A vacuum-formed ABS hood covers the rear of a warehouse truck and is held by M6 button-head screws in tapped holes of the steel side plates. The hood's wall is about 6 thick, stands 0.5 to 1.5 off the plate and has 10.5 mm holes. One of these small parts sits at each screw, so that the screw can be tightened fully without squeezing or cracking the plastic. It stays visible, and must survive frequent removal indoors. With 150 trucks a year, 600 are needed.

To keep the screw's force out of the plastic, the sleeve must stand on the steel plate and be longer than the wall is thick. It is 9.6 long, of which 2 is a flange 18 in diameter. That leaves 7.6 under the flange. The hood's outer face lies at most 7.5 from the plate, so it is held but never clamped.

The body is 10 in diameter in a 10.5 hole. That half millimetre lets the hood move a little as it warms, and helps the holes to find their places. The bore is 6.6, the usual clearance for M6, and the flange covers the hole's edge by nearly 4 all round.

Six hundred a year suit a bar lathe, and free-cutting brass C360 turns quickly and does not rust when tools scratch it. Nickel plating gives the visible flange a plain silver look.

CAD program (FreeCAD, mm):

```python
"""Hood sleeve. z = 0 is the visible face of its flange; the other end, at z = 9.6, stands on the steel plate."""

import FreeCAD as App
import Part
from FreeCAD import Vector

CLEAR = {3: 3.4, 4: 4.5, 5: 5.5, 6: 6.6, 8: 9, 10: 11, 12: 13.5, 16: 17.5, 20: 22}  # clearance holes, ISO 273
SLEEVE_D = 10
SLEEVE_L = 9.6
SLEEVE_PROFILE = [
    (CLEAR[6] / 2, 0),
    (9 - 0.5, 0),
    (9, 0.5),
    (9, 2),
    (SLEEVE_D / 2, 2),
    (SLEEVE_D / 2, SLEEVE_L - 0.3),
    (SLEEVE_D / 2 - 0.3, SLEEVE_L),
    (CLEAR[6] / 2, SLEEVE_L),
]


def turn(profile):
    """A solid turned about the z axis from a closed profile of (radius, z) corners."""
    points = [Vector(r, 0, z) for r, z in profile]
    face = Part.Face(Part.makePolygon(points + points[:1]))
    return face.revolve(Vector(0, 0, 0), Vector(0, 0, 1), 360)


sleeve = turn(SLEEVE_PROFILE)

result = sleeve
Part.show(result)
```
